Staff switch on, charge and release a mobile robot at this panel, low on its back. The skirt round the robot's base slides off forward for service; the panel and its wiring must stay.

Datum: middle of the lower edge, on the outer face.
- It fills an opening in the skirt 264 wide and 107 high.
- Two posts stand behind it at ±88, their faces 13 mm in from the datum. Slot nuts take M4 × 16 screws 20 and 75 up.
- It carries a main switch and a brake release switch (19 mm thread, nut 22 across flats), two fuse holders (15 mm, nut 19) and a charging socket (8 mm, nut 13).
- Someone may push any control with 50 N.
- Nothing should stand proud of the outer face except the controls.
- Twenty a year, indoors.

At twenty a year a PETG print suits a panel with bosses on one side, and needs no mould. It is printed on its outer face, which comes out flat.

The plate is 263 mm wide, leaving 0.5 mm on each side for the skirt to slide past. Four 15 mm bosses reach back 13 mm to the posts, so the panel never hangs on the skirt. Screw heads sink into 2.4 mm seats.

Thickness follows from the push. With 50 N on a fuse holder between posts 176 mm apart, the bending moment is about 2.1 N m. Across the hole's section, 3 mm sees 16 MPa; 2 mm would see 35, too near what a print bears.

Main switch, fuses and socket share one row 65 mm up, and the release switch sits 35 mm below the main switch. The fuse holders stand 30 mm apart, so their nuts keep about 8 mm between corners for a spanner.

The model, in OpenSCAD:

```openscad
// Back panel. z = 0 is its outer face, and y the height over the floor.

$fn = 96;
eps = 0.01;

REAR = 175;
CLEAR_M4 = 4.5;
CHASSIS_Z = 79;
CHASSIS_T = 6;
CHASSIS_TOP = CHASSIS_Z + CHASSIS_T;
SKIRT_H = 107;
SKIRT_WALL = 3;
LUG_D = 13;
BACK_W = 263;
BACK_SCREW_Z = [105, 160];
BACK_SEAT = 2.4;
// controls in the back
PANEL_Z = 150;
SWITCH_X = 50;
FUSE_X = 15;
CHARGE_FUSE_X = -15;
JACK_X = -50;
RELEASE_Z = 115;  // the switch that lifts the brakes lies under the main switch
// their threads
SWITCH_D = 19;
FUSE_D = 15;
JACK_D = 8;
POST = 20;
POSTS = [[-80, -149], [80, -149], [-88, 152], [88, 152]];
BACK_SCREWS = [for (z = BACK_SCREW_Z) for (p = POSTS) if (p[1] > 0) [p[0], z]];
LUG_H = REAR - POSTS[3][1] - POST / 2;

module rounded_rectangle(w, h, r) {
    offset(r = r)
        square([w - 2 * r, h - 2 * r], center = true);
}

module plate() {
    linear_extrude(SKIRT_WALL)
        difference() {
            translate([0, CHASSIS_TOP + SKIRT_H / 2])
                rounded_rectangle(BACK_W, SKIRT_H, 2);
            for (c = [[SWITCH_X, SWITCH_D], [FUSE_X, FUSE_D], [CHARGE_FUSE_X, FUSE_D], [JACK_X, JACK_D]])
                translate([c[0], PANEL_Z])
                    circle(c[1] / 2 + 0.25);
            translate([SWITCH_X, RELEASE_Z])
                circle(SWITCH_D / 2 + 0.25);
        }
}

difference() {
    union() {
        plate();
        for (p = BACK_SCREWS)
            translate(p)
                cylinder(r = LUG_D / 2 + 1, h = LUG_H);
    }
    for (p = BACK_SCREWS)
        translate([p[0], p[1], -eps]) {
            cylinder(d = CLEAR_M4, h = LUG_H + 2 * eps);
            cylinder(r = 4.25, h = BACK_SEAT + eps);
        }
}
```
